- Joins a small water turbine to its pinion through a fixed plate, in a sprinkler's motor.
- Positions from the pinion's free end:
  - pinion, bore 1.95 mm, 0 to 3;
  - plate, bore 2.72 mm, faces at 3.2 and 5.8;
  - turbine, bore 1.95 mm, 6 to 11.4;
  - outer bearing, bore about 2.2 mm, from 13.7, open to 19.
- Pinion and turbine must turn with it; the plate must keep all three from drifting along the axis.
- About 60 turns a second, either way, at no more than about 4 Nmm.
- Always wet, with some grit. 200,000 a year.

Torque hardly matters here: 4 Nmm on a 2 mm pin is under 3 MPa. What counts is rust, wear and spacing, so the spindle is 304 stainless steel.

A collar, 2.6 mm across and 3 mm long, runs in the plate's bore with 0.12 mm of play. Pinion and turbine are pressed up against its two ends. The plate is 2.6 mm thick there, so the three together have 0.4 mm of end play and cannot bind. Without the collar, the press depth would set that gap.

Cold heading suits this shape at 200,000 a year: one blow upsets the collar from 2 mm wire, with no chips. Knurls are then rolled where the two plastic parts sit, so that they grip. Both ends are bevelled to enter the bores. At 17 mm long, the spindle has about 3 mm in the outer bearing.

The model, in CadQuery:

```python
"""Spindle."""

import cadquery as cq

PIN_D = 2
SPINDLE_Z = 28.6
SPINDLE_L = 17
COLLAR_AT = 3
SPINDLE_D = 2.6
TURBINE_Z = 34.6


def turned(*outline):
    """A solid of revolution about z from (r, z) corners."""
    return cq.Workplane("XZ").polyline(outline).close().revolve(360, (0, 0), (0, 1))


def spindle_outline():
    r, collar, shoulder = PIN_D / 2, SPINDLE_D / 2, TURBINE_Z - SPINDLE_Z
    return [(0, 0), (r - 0.2, 0), (r, 0.3), (r, COLLAR_AT), (collar, COLLAR_AT), (collar, shoulder), (r, shoulder), (r, SPINDLE_L - 0.3), (r - 0.2, SPINDLE_L), (0, SPINDLE_L)]


result = turned(*spindle_outline())
```
